Four round steel tubes, 40 mm across and 191 mm long, form a crown round the neck of an outdoor display robot. They stand 90° apart and lean outward 31° from upright; their square-cut feet are centred 45 mm from the neck's axis and 10 mm below the top of the neck. This piece joins them to a steel post, 22 mm across with a 2 mm wall, which stands on the axis and carries a head of up to 5 kg, with about 9 N m of twist. It rests on the end of a 40 mm square neck tube, and a steel tongue, 35 × 8 mm, is welded under it, centred 14 mm ahead of the axis, to hold it in that tube. The crown's tubes carry only themselves, and water must not stand in any tube. Six are made a year.

One piece of 3 mm S355 sheet replaces a hub and four angled brackets. It is a cross, cut by laser, with its four arms bent down by 31°. Each arm then lies square to its tube, which needs only a straight saw cut and a weld all round.

The middle is 44 mm square. It covers the neck tube with 2 mm to spare on each side, so the bends start clear of it, and the same 2 mm beside each 40 mm arm keep neighbouring bends apart. The arms end in a half circle of 20 mm radius, flush with the tubes.

A 10 mm hole in the middle drains the post. A 4 mm hole in each arm drains its tube. The arm falls outward, so with a hole at the tube's centre water would stand 8.5 mm deep against the outer side of the tube's 1.5 mm wall. Each of these holes therefore lies 15 mm further out along its arm, which leaves 0.8 mm, no more than a drop.

The crown is no handle. A bend section of 40 × 3 mm yields at about 21 N m, which is 110 N at a tube's tip.

The model, in OpenSCAD:

```openscad
// Spider.

$fn = 96;

eps = 0.01;

SPIDER = 44;
SPIDER_T = 3;
BAR_ROOT = 23;
BAR_D = 40;
BAR_LEAN = 31;
BARS = 4;

t = SPIDER_T;
BEND_STEPS = 16;

function polar(r, degrees) = [r * cos(degrees), r * sin(degrees)];

// The section of the bent sheet, about the centre of its bend.
module strip(length) {
    leg = polar(length, -BAR_LEAN);
    polygon([
        [-1, t],
        [-1, 2 * t],
        for (k = [0 : BEND_STEPS]) polar(2 * t, 90 - BAR_LEAN * k / BEND_STEPS),
        polar(2 * t, 90 - BAR_LEAN) + leg,
        polar(t, 90 - BAR_LEAN) + leg,
        for (k = [BEND_STEPS : -1 : 0]) polar(t, 90 - BAR_LEAN * k / BEND_STEPS)
    ]);
}

// The outline of an arm, about the middle of its round end.
module arm_outline() {
    back = BAR_ROOT + SPIDER / 4;
    difference() {
        union() {
            circle(BAR_D / 2);
            translate([-back, -BAR_D / 2]) square([back, BAR_D]);
        }
        translate([15, 0]) circle(2);  // drain, at the tube's low side
    }
}

module spider_arm() {
    translate([SPIDER / 2, 0, -t])
        intersection() {
            rotate([90, 0, 0])
                linear_extrude(BAR_D + 2, center = true)
                    strip(BAR_ROOT + BAR_D / 2 + 1);
            rotate([0, BAR_LEAN, 0])
                translate([BAR_ROOT, 0, 0])
                    linear_extrude(3 * t) arm_outline();
        }
}

union() {
    difference() {
        translate([-SPIDER / 2, -SPIDER / 2, 0]) cube([SPIDER, SPIDER, t]);
        translate([0, 0, -eps]) cylinder(r = 5, h = t + 2 * eps);  // drain
    }
    for (k = [0 : BARS - 1])
        rotate([0, 0, 360 * k / BARS]) spider_arm();
}
```
